Design the body of a plug-in fan module, 45 g at most. Datum: x right from its left outer face, y inward from its front, z up from mid-height. The bay is 50.1 x 41.6, starts at x −0.55 and has stops at y 70. Gaskets 1 high, squeezed to 0.55, ring the front.

- Fan 40 x 40 x 28: axis x 21.7, outlet y 9.5, two M3 screws from behind on a 32 square, lower left hole kept free.
- Handle: 2.2 screws at x 44.9, z ±16.5.
- Light pipe: 2.5 round at x 5.7, z −16.5; lugs 3.4 x 7 in the left wall at y 40, z −13.2.
- Latch: leaf 12 wide inside the right wall, leaving by the front corner; 2 mm rivets, heads 1.2 high, at y 33.5, z ±3.
- Cross strip: z −12.8, tenons 4.8 x 1 at y 55.3 and 65.7 left, 55.3 and 64 right.

Air passes the front; radio noise and a 5 mm ball don't. Pull 70 N. 100,000 a year.

Sheet steel screens radio noise, and at this volume a progressive die can fold the whole body from one blank of galvanised coil. At 0.8 thick it weighs about 37 g.

Fan plus sheet above and below would fill the bay's 41.6 exactly, so there is no floor or lid, only front flanges 9 long. Wall edges 41.3 apart and dimples 0.4 high do the sliding. Flanges 40.5 apart leave the gaskets their 0.55. Behind the fan the walls drop to rails 10.5 high, which reach the stops.

Honeycomb cells are 4.3 across flats with 0.85 webs. Three ears folded from the flanges seat the fan; two have collars that give M3 1.8 of thread. The fourth corner stays open for the light pipe.

A 1.2 emboss sinks both rivet heads flush, and shallow ones take the staked tenons. A notch 13 high lets the latch out at the corner.

CAD program (CadQuery, mm):

```python
"""Carrier."""

import math
import cadquery as cq

FAN_PITCH = 32
FAN_X, FAN_Y = 21.7, 9.5  # its axis and its outlet face in the carrier
CORNER = FAN_PITCH / 2
W, H, WALL_H, T, BEND_R = 49, 40.5, 41.3, 0.8, 0.7
FOLD = BEND_R + T
WALL_L, RAIL_L, RAIL_H, SWEEP_R, WALL_R, NICK = 42, 70, 10.5, 25, 1.8, 1.5
FLANGE_L, FLANGE_GAP, EAR_W, EAR_END, RELIEF_W, RELIEF_Y = 9, 0.15, 5.2, 2.8, 1.4, 7.2
EARS = {1: (-1, 1), -1: (1,)}  # top and bottom flange: the fan's corners that get an ear
SCREWED = [(-1, 1), (1, -1)]  # the fan's corners that get a screw
M3 = 3
COLLAR_H = 1
CELL, WEB, CELL_R, ROWS, COLUMNS, FIELD_Z = 4.3, 0.85, 0.4, 9, 7, (-17.8, 17.9)
CELL_PITCH = CELL + WEB
ROW_PITCH = CELL_PITCH * math.sin(math.radians(60))
DIMPLE_D, DIMPLE_H, DIMPLE_R = 3.2, 0.4, 0.5
DIMPLE_Y, DIMPLE_Z, RAIL_DIMPLE = 14.5, {-1: 15, 1: 11}, (48.5, -16.5)  # outward, left and right
DIMPLES = {side: [(DIMPLE_Y, z), (DIMPLE_Y, -z), RAIL_DIMPLE] for side, z in DIMPLE_Z.items()}
WINDOW, WINDOW_AT = (3.6, 7.2), (40, -13.2)  # takes the light pipe's lugs
NOTCH_X, NOTCH_H, NOTCH_L = 44.4, 13, 8  # the latch's way out, round the right front corner
BOSS_D, BOSS_H, RIVET_HOLE, RIVET_Y, RIVET_Z = 4.6, 1.2, 2.1, 33.5, 3  # one emboss sinks both rivets' heads
BRIDGE_Y = 60.5
BRIDGE_Z = -12.8
TENON_W, TENON_Y, SLOT_PLAY, SLOT_H = 4.8, 5.2, 0.3, 1.2
TENONS = {-1: (-TENON_Y, TENON_Y), 1: (-TENON_Y, 3.5)}  # left and right; the uneven pair lets it in one way only
STAKE_H = 0.25
STAKE_SEAT = (6.7, 2.8)  # the staked heads lie flush in a shallow emboss, not in a coined recess
EMBOSSES = [(1, RIVET_Y, 0, (BOSS_D, BOSS_D + 2 * RIVET_Z), 2, BOSS_H),
            *[(side, BRIDGE_Y + y, BRIDGE_Z, STAKE_SEAT, T, STAKE_H) for side in TENONS for y in TENONS[side]]]
PIPE_HOLE = 2.7
PIPE_X = FAN_X - CORNER
PIPE_Z = -16.5
HANDLE_X = 44.9
HANDLE_SCREW_Z = 16.5
HANDLE_HOLE = 2.4


def fold(plane, width):
    """A square bend that starts on the plane's y axis and turns toward its z."""
    bend = (
        cq.Workplane("YZ")
        .moveTo(0, T / 2)
        .rect(width, T)
        .revolve(90, (0, FOLD, 0), (-1, FOLD, 0))
    )
    return bend.val().moved(cq.Location(plane))


def grille_cells():
    """The honeycomb in x and z, cut square at its border and clear of the light pipe."""
    corner_r = CELL / 2 / math.cos(math.radians(30))
    hexagon = [(corner_r * math.cos(math.radians(a)), corner_r * math.sin(math.radians(a)))
               for a in range(30, 390, 60)]
    centres = [(FAN_X + (k - (COLUMNS - 0.5) / 2 - row % 2 / 2) * CELL_PITCH, FIELD_Z[0] + row * ROW_PITCH)
               for row in range(ROWS) for k in range(row == 0, COLUMNS + (0 < row < ROWS - 1))]
    return (
        cq.Sketch()
        .push(centres)
        .polygon([*hexagon, hexagon[0]])
        .reset()
        .push([(FAN_X, (FIELD_Z[0] + FIELD_Z[1]) / 2)])
        .rect((COLUMNS + 0.5) * CELL_PITCH - WEB, FIELD_Z[1] - FIELD_Z[0], mode="i")
        .reset()
        .vertices()
        .fillet(CELL_R)
        .reset()
        .push([(PIPE_X, PIPE_Z)])
        .circle(PIPE_HOLE / 2 + WEB, mode="s")
        .reset()
    )


def wall_outline():
    """A side wall in y and z."""
    top, low, rail = WALL_H / 2, -WALL_H / 2, RAIL_H - WALL_H / 2
    return (
        cq.Workplane("YZ")
        .moveTo(FOLD, FOLD - H / 2)
        .lineTo(FOLD + NICK, low)
        .lineTo(RAIL_L - WALL_R, low)
        .tangentArcPoint((WALL_R, WALL_R))
        .lineTo(RAIL_L, rail - WALL_R)
        .tangentArcPoint((-WALL_R, WALL_R))
        .lineTo(WALL_L + SWEEP_R, rail)
        .tangentArcPoint((-SWEEP_R, SWEEP_R))
        .lineTo(WALL_L, top - WALL_R)
        .tangentArcPoint((-WALL_R, WALL_R))
        .lineTo(FOLD + NICK, top)
        .lineTo(FOLD, H / 2 - FOLD)
        .close()
    )


def flange_outline(up):
    """The top or bottom flange in x and y, relieved beside its ears."""
    edge = T + FLANGE_GAP
    ears = [FAN_X + side * CORNER for side in EARS[up]]
    reliefs = [(x + s * (EAR_W + RELIEF_W) / 2, RELIEF_Y + FOLD) for x in ears for s in (-1, 1)]
    return (
        cq.Sketch()
        .polygon([(FOLD, FOLD), (W - FOLD, FOLD), (W - edge, FOLD + NICK), (W - edge, FLANGE_L),
                  (edge, FLANGE_L), (edge, FOLD + NICK), (FOLD, FOLD)])
        .vertices(">Y")
        .fillet(WALL_R)
        .reset()
        .push([(x, FAN_Y - FOLD / 2) for x in ears])
        .rect(EAR_W, FOLD, mode="s")
        .reset()
        .push(reliefs)
        .slot(2 * FOLD - RELIEF_W, RELIEF_W, 90, mode="s")
        .reset()
    )


def ear_outline():
    """An ear, from the end of its bend along x."""
    length = H / 2 - FOLD - CORNER + EAR_END
    return (
        cq.Sketch()
        .push([(length / 2, 0)])
        .rect(length, EAR_W)
        .reset()
        .vertices(">X")
        .fillet(WALL_R)
        .reset()
    )


def dome():
    return (
        cq.Workplane("XZ")
        .polyline([(0, 0), (DIMPLE_D / 2 + DIMPLE_H, 0), (DIMPLE_D / 2, DIMPLE_H), (0, DIMPLE_H)])
        .close()
        .revolve(360, (0, 0, 0), (0, 1, 0))
        .edges(">Z")
        .fillet(DIMPLE_R)
    )


cells, wall, ear, dimple = grille_cells(), wall_outline().extrude(T), ear_outline(), dome()
flanges = {up: flange_outline(up) for up in EARS}

carrier = (
    cq.Workplane("XZ")
    .moveTo(W / 2, 0)
    .rect(W - 2 * FOLD, H - 2 * FOLD)
    .moveTo(PIPE_X, PIPE_Z)
    .circle(PIPE_HOLE / 2)
    .pushPoints([(HANDLE_X, HANDLE_SCREW_Z), (HANDLE_X, -HANDLE_SCREW_Z)])
    .circle(HANDLE_HOLE / 2)
    .extrude(-T)
)

for side in (-1, 1):
    start = cq.Plane((W / 2 + side * (W / 2 - FOLD), 0, 0), (side, 0, 0), (0, 1, 0))
    carrier = carrier.union(fold(start, H - 2 * FOLD))
    carrier = carrier.union(wall.translate(((W - T) * (side > 0), 0, 0)))
    outward = dimple.rotate((0, 0, 0), (0, 1, 0), side * 90)
    for y, z in DIMPLES[side]:
        carrier = carrier.union(outward.translate((W / 2 + side * W / 2, y, z)))
        carrier = carrier.cut(outward.translate((W / 2 + side * (W / 2 - T), y, z)))

for up, flange in flanges.items():
    start = cq.Plane((W / 2, 0, up * (H / 2 - FOLD)), (0, 0, up), (0, 1, 0))
    carrier = carrier.union(fold(start, W - 2 * FOLD))
    carrier = carrier.union(cq.Workplane(origin=(0, 0, up * H / 2)).placeSketch(flange).extrude(-up * T))
    for side in EARS[up]:
        x = FAN_X + side * CORNER
        start = cq.Plane((x, FAN_Y - FOLD, up * H / 2), (0, 1, 0), (0, 0, -up))
        face = cq.Plane((x, FAN_Y, up * (H / 2 - FOLD)), (0, 0, -up), (0, -1, 0))
        carrier = carrier.union(fold(start, EAR_W))
        carrier = carrier.union(cq.Workplane(face).placeSketch(ear).extrude(T))
        if (side, up) in SCREWED:  # tapped collar
            screw = cq.Workplane(face).center(H / 2 - FOLD - CORNER, 0)
            carrier = carrier.union(screw.circle((M3 + T) / 2).extrude(T + COLLAR_H))
            screw = cq.Workplane(face).center(H / 2 - FOLD - CORNER, 0)
            carrier = carrier.cut(screw.circle(M3 / 2).extrude(T + COLLAR_H))

carrier = carrier.cut(
    cq.Workplane(origin=(NOTCH_X, 0, 0)).box(W - NOTCH_X, NOTCH_L, NOTCH_H, centered=(False, False, True))
)
carrier = carrier.cut(cq.Workplane(origin=(0, *WINDOW_AT)).box(2 * T, *WINDOW))

for side, y, z, (long, high), r, h in EMBOSSES:
    outline = cq.Sketch().rect(long + 2 * h, high + 2 * h).vertices().fillet(r + h).reset()
    inner = cq.Plane((W / 2 + side * (W / 2 - T), y, z), (0, 1, 0), (-side, 0, 0))
    outer = cq.Plane((W / 2 + side * W / 2, y, z), (0, 1, 0), (-side, 0, 0))
    carrier = carrier.union(cq.Workplane(inner).placeSketch(outline).extrude(h, taper=45))
    carrier = carrier.cut(cq.Workplane(outer).placeSketch(outline).extrude(h, taper=45))

for side, tenons in TENONS.items():
    for y in tenons:
        carrier = carrier.cut(
            cq.Workplane(origin=(W / 2 + side * W / 2, BRIDGE_Y + y, BRIDGE_Z))
            .box(4 * T, TENON_W + SLOT_PLAY, SLOT_H)
        )

carrier = carrier.cut(
    cq.Workplane("YZ", origin=(W, 0, 0))
    .pushPoints([(RIVET_Y, -RIVET_Z), (RIVET_Y, RIVET_Z)])
    .circle(RIVET_HOLE / 2)
    .extrude(-(BOSS_H + T))
)
carrier = carrier.cut(cq.Workplane("XZ").placeSketch(cells).extrude(-T))

result = carrier
```
